First gear of a toy's wing drive, carried on the motor shaft.

- Shaft: 1.0 mm diameter with a knurled end, standing 3.2 mm out of the motor's front face. A bush round it stands 0.4 mm out.
- Driven wheel: 48 teeth, module 0.3, 20° pressure angle, tip diameter 15.15 mm, root diameter 13.41 mm. Its axis is 8.72 mm from the shaft, and its teeth lie 1.4 to 2.5 mm ahead of the motor's face.
- Reduction 5.33:1.
- The motor is fitted with the gear already on it, through a 4.2 mm hole. Other gears run 7 mm ahead of the motor's face.
- 26,000 rpm; 0.4 mN m running, 1.1 mN m stalled. Greased, next to a hot motor.
- Position along the shaft must come right without a gauge.
- 200,000 a year at toy prices.

A reduction of 5.33 from 48 teeth means 9 teeth. So few would be badly undercut at standard proportions, so the profile is shifted outward by 0.4 module. The tip diameter becomes 3.53 mm, which still passes the 4.2 mm hole, and the root 2.07 mm. The wheel's tips clear that root by 0.11 mm, and the roots are rounded.

At stall the teeth carry 1.1 mN m / 1.35 mm = 0.8 N, which suits injection-moulded PA6. Nylon is also tough enough to be pressed over a knurl.

The bore is 0.97 mm and blind, 2.4 mm deep. Pressed home, its floor stops on the shaft's end and leaves the gear 0.8 mm off the motor's face, clear of the bush. The 3 mm length then covers the wheel's teeth with room at both ends. The closed front face is free for the gate.

The model, in FreeCAD:

```python
"""Pinion. Its bore is blind, and stops on the shaft's end.

Drawn with z = 0 on its rear face, 0.8 mm ahead of the motor's face, and z forward. The constants in _Z count from a plane 9 mm ahead of the motor's face.
"""

import math
import FreeCAD as App
import Part
from FreeCAD import Vector

LEAD_IN = 0.2  # the mouth of this bore takes half of it
MODULE, PRESSURE_ANGLE = 0.3, 20
PINION_TEETH = 9
PINION_FORM = (0.4, 0.98)
DEDENDUM, ROOT_ROUND = 1.45, 0.08  # the first in modules
PRESS_BORE = 0.97
FRAME_WALL = 1
SEAT_Z = -8  # the frame's face behind the driven wheel
PINION_Z = (-8.2, -5.2)
MOTOR_Z = SEAT_Z - FRAME_WALL
SHAFT_OUT = 3.2


def cos(degrees):
    return math.cos(math.radians(degrees))


def tan(degrees):
    return math.tan(math.radians(degrees))


def polar(r, degrees):
    return App.Rotation(Vector(0, 0, 1), degrees).multVec(Vector(r, 0, 0))


def gear_outline(teeth, form):
    """Involute teeth with round roots, the first on +X."""
    shift, addendum = form
    pitch_r = MODULE * teeth / 2
    base_r, root_r, tip_r = pitch_r * cos(PRESSURE_ANGLE), pitch_r + MODULE * (shift - DEDENDUM), pitch_r + MODULE * (shift + addendum)
    foot_r = root_r + ROOT_ROUND
    involute = lambda r: math.tan(a := math.acos(min(base_r / r, 1))) - a
    thick = MODULE * (math.pi / 2 + 2 * shift * tan(PRESSURE_ANGLE))
    flank = lambda r, turn, side: polar(r, turn + side * math.degrees(thick / (2 * pitch_r) + involute(pitch_r) - involute(r)))
    radii = [max(base_r, foot_r), (max(base_r, foot_r) + tip_r) / 2, tip_r]
    edges = []
    for turn in (360 * k / teeth for k in range(teeth)):
        if foot_r < base_r:
            edges.append(Part.makeLine(flank(foot_r, turn, -1), flank(base_r, turn, -1)))
        edges.append(Part.Arc(*(flank(r, turn, -1) for r in radii)).toShape())
        edges.append(Part.makeLine(flank(tip_r, turn, -1), flank(tip_r, turn, 1)))
        edges.append(Part.Arc(*(flank(r, turn, 1) for r in reversed(radii))).toShape())
        if foot_r < base_r:
            edges.append(Part.makeLine(flank(base_r, turn, 1), flank(foot_r, turn, 1)))
        edges.append(Part.Arc(flank(foot_r, turn, 1), polar(root_r, turn + 180 / teeth), flank(foot_r, turn + 360 / teeth, -1)).toShape())
    return Part.Face(Part.Wire(edges))


def bore(d, depth, lead_in=LEAD_IN):
    """A hole down from z = 0, d at its floor, with a chamfered mouth; to subtract."""
    hole = Part.makeCylinder(d / 2, depth - lead_in, Vector(0, 0, -depth))
    mouth = Part.makeCone(d / 2, d / 2 + lead_in, lead_in, Vector(0, 0, -lead_in))
    return hole.fuse(mouth)


pinion = gear_outline(PINION_TEETH, PINION_FORM).extrude(Vector(0, 0, PINION_Z[1] - PINION_Z[0]))
hole = bore(PRESS_BORE, MOTOR_Z + SHAFT_OUT - PINION_Z[0], LEAD_IN / 2)
pinion = pinion.cut(hole.rotated(Vector(0, 0, 0), Vector(1, 0, 0), 180))

result = pinion
Part.show(result)
```
